One motor drives both belts of a conveyor whose width changes, and this shaft links the two belt pulleys. The datum is the inner face of the fixed rail.

The right belt pulley sits in that rail. The left one rides in a rail that moves from 96.5 to 504.5 mm to the left, and must slide along the shaft while still being driven; its outer end is 15.3 mm beyond that rail's face. A toothed pulley on the right, whose hub ends 35.9 mm from the datum, brings in up to 1 N m. A guard's inside is 38 mm to the right, and a cabinet wall 549 mm to the left.

All pulleys will be bored to suit. Set screws hold the shaft in the right belt pulley and in the toothed pulley. The belt pulleys' hubs run in 12 mm bearings and have a circlip groove 11.5 mm across; leave at least 1 mm of wall there. The belts must stay in step within 0.8 mm. 150 a year.

The left pulley must slide and be driven at once, so a plain round bar will not do. A keyway or spline would need cutting along half a metre. Drawn hexagon bar has its driving faces already, so I only saw it to length.

I choose 8 mm across flats. A bore 8.1 mm wide is 9.35 mm across its corners and leaves 1.07 mm of wall at the groove. A 10 mm hexagon would break through.

The full 1 N m gives about 10 N/mm² in torsion. Carried over the widest 504 mm, it twists the bar 0.8 degrees, or 0.14 mm at a 10 mm belt radius. At nominal size, play in the 8.1 mm bore adds 0.45 mm when the drive reverses. A drawn bar 0.09 mm under size brings the play to 0.87 mm, and to 1.0 mm with the twist, which misses the 0.8 mm. So the bar must be measured first, and the left pulley's bore made 0.1 mm wider than the bar, not a fixed 8.1 mm. Play and twist then add up to 0.45 + 0.14 = 0.59 mm; the 0.8 mm is still to be tested.

The bar is 567 mm long. It ends 36.5 mm to the right, inside the guard, and 530.5 mm to the left, 10.7 mm past the left pulley at the widest setting. Stainless 303 keeps the sliding faces free of rust without a coating that would wear off.

The part in CadQuery (millimetres):

```python
"""Hexagon shaft, drawn along z about its middle, with +z to the right.

The fixed rail's inner face is at z = 247. HEX_X counts from the machine's left side, where that face is at 700.5.
"""

import math

import cadquery as cq

HEX_AF = 8
HEX_X = (170, 737)

length = HEX_X[1] - HEX_X[0]

result = (
    cq.Workplane("XY")
    .workplane(offset=-length / 2)
    .polygon(6, HEX_AF / math.cos(math.pi / 6))
    .extrude(length)
)
```
